- The mechanical interface at the end of a painting robot's wrist. It must also earth the tool.
- Tool side, z = 0: ISO 9409-1-40-4-M6, that is 50 mm outside, four M6 threads on a 40 mm circle, a 25 mm centring bore and a 6 mm dowel hole on the same circle.
- Wrist side: a flat nose 62 mm across, 29 mm behind the tool face. It has a 20 mm bore 7 mm deep, a central M8 thread, and a 4 mm dowel at 15 mm radius, turned 130° from the tool's dowel.
- Load: 3 kg, centred 300 mm ahead of the face; 31 N m of bending at the drive's peak.
- Tools are changed often, and the face is wiped with solvent.
- 150 a year.

The face is unscrewed and wiped often and must still conduct, so it is 304 stainless, whose joint faces can stay bare without rusting; only the outside is painted. It is turned from bar, then tapped and reamed.

The nose offers one central thread, so a single M8 screw holds the flange from the tool side. Its head sits in a 14 mm counterbore and ends 1 mm below the floor of the 25 mm centring bore. At 25 kN it presses a 42 mm foot onto the nose, which takes 25 × 21 mm = 525 N m to tip. A 20 mm spigot centres the foot, and the 4 mm dowel stops it turning.

Between foot and face the part narrows to 28 mm. The M6 threads go right through the 8 mm face, and at 17 mm from the axis their inner edge clears the 14 mm radius of the neck, so a long screw runs out freely for 10 mm. There it meets the foot, whose radius is 21 mm, and would feel tight with the tool still loose: the tool's screws may reach at most 17 mm behind the tool face. With the counterbore inside, the neck sees about 15 MPa at 31 N m.

The part in FreeCAD (millimetres):

```python
"""Tool flange."""

import math

import FreeCAD as App
import Part
from FreeCAD import Vector

TOOL_FACE = 77
GUN_TURN = -40
PLAY = 0.04  # off every pilot
LEAD_IN = 0.5
CLEARANCE = {3: 3.4, 4: 4.5, 5: 5.5, 6: 6.6, 8: 9, 10: 11, 12: 13.5, 20: 22}
COUNTERBORE = {3: 6, 4: 8, 5: 10, 6: 11, 8: 14, 10: 18}


def polar(r, angle, z=0):
    return Vector(r * math.cos(math.radians(angle)), r * math.sin(math.radians(angle)), z)


def circle_of(d, count):
    return [polar(d / 2, 180 / count + k * 360 / count) for k in range(count)]


NOZZLE_END = 48
TOOL_CIRCLE, TOOL_PILOT, TOOL_D = 40, 25, 50  # ISO 9409-1-40-4-M6


def profile(start, outside, inside):
    """The half section (r, z) of a turned piece, anticlockwise, with a lead-in on each outer corner."""
    def side(steps):
        starts = [start] + [z for _, z in steps]
        return [Vector(d / 2, 0, h) for (d, z), z0 in zip(steps, starts) for h in (z0, z)]

    points = side(outside) + side(inside)[::-1]
    out = []
    for a, b, c in zip(points[-1:] + points[:-1], points, points[1:] + points[:1]):
        u, v = a - b, c - b
        if u.cross(v).y > 0:
            out += [b + w.normalize() * LEAD_IN for w in (u, v)]
        else:
            out.append(b)
    return out


def turned(start, outside, inside):
    points = profile(start, outside, inside)
    face = Part.Face(Part.makePolygon(points + points[:1]))
    return face.revolve(Vector(0, 0, 0), Vector(0, 0, 1), 360)


TOOL_DOWEL = [(0, 15)]
TOOL_SCREWS = circle_of(TOOL_CIRCLE, 4)
TOOL_BACK = NOZZLE_END - TOOL_FACE

flange = turned(
    TOOL_BACK - 6,
    [(20 - PLAY, TOOL_BACK), (42, TOOL_BACK + 11), (28, -8), (TOOL_D, 0)],
    [(CLEARANCE[8], -14), (COUNTERBORE[8], -5), (TOOL_PILOT, 0)],
)

down, up = Vector(0, 0, -1), Vector(0, 0, 1)
holes = [Part.makeCylinder(6 / 2, 8, p, down) for p in TOOL_SCREWS]
holes.append(Part.makeCylinder(6 / 2, 8, Vector(TOOL_CIRCLE / 2, 0, 0), down))
# the dowel hole goes in from the back
holes.append(Part.makeCylinder(4 / 2, 6, polar(TOOL_DOWEL[0][1], 90 - GUN_TURN, TOOL_BACK), up))

result = flange.cut(holes)
Part.show(result)
```
